Gloved fingers turn this piece to set a hand crimping press for the lug size, and it then backs up the lug's seat against 35 kN, 50 kN in proof. It runs in an M18 × 1.5 thread through a steel block 41 mm long; the block's front face is the datum. The seat's back face must move from 15 mm ahead of the datum, where the turning end comes to rest on the block, to touching the block. The seat has a pocket 8 mm in diameter and 7.5 mm deep, crossed 4 mm in by a 2.5 mm dog that ends 2.9 mm from the axis and must draw the seat back. A sprung 5.8 mm plug rubs on the thread 25.5 mm behind the datum. The thread is greased but open to dust. 3,000 a year.

Everything here is round and on one axis, so it is turned from toughened 42CrMo4 bar, threaded, knurled and blackened.

The shank is 41 + 15 = 56 mm long, so the knob meets the block exactly at the forward end. The thread covers 52 mm of it and lies under the plug at both ends of travel. The last 4 mm is a relief of 15.6 mm diameter, so the thread can run out before the knob. At the thread's root the load gives 35,000/205 = 171 MPa.

The shoulder pushes the seat, bearing on it at 35,000/141 = 248 MPa. The 7.8 mm tip, 7 mm long, stays clear of the pocket's floor and carries no crimping load. Its groove, 2.6 mm wide and 5 mm in diameter, takes the dog with 0.1 mm of play along the axis, and only pulls.

The knob is 29 mm across and 13 mm long, knurled for gloves, with a 3 mm rounded edge.

The model, in OpenSCAD:

```openscad
// Adjusting screw. z = 0 is the shoulder that bears on the seat, not the block's front face; z runs toward the knob.
// END_X (the block's back face) and NEST_X (the seat's front and back faces, fully forward) are measured along the press from its main pin.

$fn = 96;

PIN_CHAMFER = 0.5;
END_X = 194;
NEST_X = [106, 138];
SCREW_D = 18;
KNOB_D = 29;
KNOB_L = 13;
KNOB_R = 3;
// thread relief and centre hole
NECK_D = 15.6;
NECK_L = 4;
SCREW_CHAMFER = 1.2;
CENTRE_DEEP = 2;
TIP_D = 7.8;
TIP_L = 7;
TIP_GROOVE_D = 5;
TIP_GROOVE_W = 2.6;
NEST_SCREW_BACK = 4;
SHANK_L = END_X - NEST_X[1];

module screw() {
    rotate_extrude()
        polygon(concat(
            [
                // tip, with its centre hole
                [0, CENTRE_DEEP - TIP_L],
                [CENTRE_DEEP * tan(30), -TIP_L],
                [TIP_D / 2 - PIN_CHAMFER, -TIP_L],
                [TIP_D / 2, PIN_CHAMFER - TIP_L],
                // groove for the nest screw
                [TIP_D / 2, -NEST_SCREW_BACK - TIP_GROOVE_W / 2],
                [TIP_GROOVE_D / 2, -NEST_SCREW_BACK - TIP_GROOVE_W / 2],
                [TIP_GROOVE_D / 2, -NEST_SCREW_BACK + TIP_GROOVE_W / 2],
                [TIP_D / 2, -NEST_SCREW_BACK + TIP_GROOVE_W / 2],
                [TIP_D / 2, 0],
                // threaded shank and neck
                [SCREW_D / 2 - SCREW_CHAMFER, 0],
                [SCREW_D / 2, SCREW_CHAMFER],
                [SCREW_D / 2, SHANK_L - NECK_L - SCREW_CHAMFER],
                [NECK_D / 2, SHANK_L - NECK_L],
                [NECK_D / 2, SHANK_L],
                // knob: the knurl rolled on its rim is not drawn
                [KNOB_D / 2, SHANK_L]
            ],
            [for (a = [0 : 5 : 90])
                [KNOB_D / 2 - KNOB_R + KNOB_R * cos(a),
                 SHANK_L + KNOB_L - KNOB_R + KNOB_R * sin(a)]],
            [[0, SHANK_L + KNOB_L]]
        ));
}

screw();
```
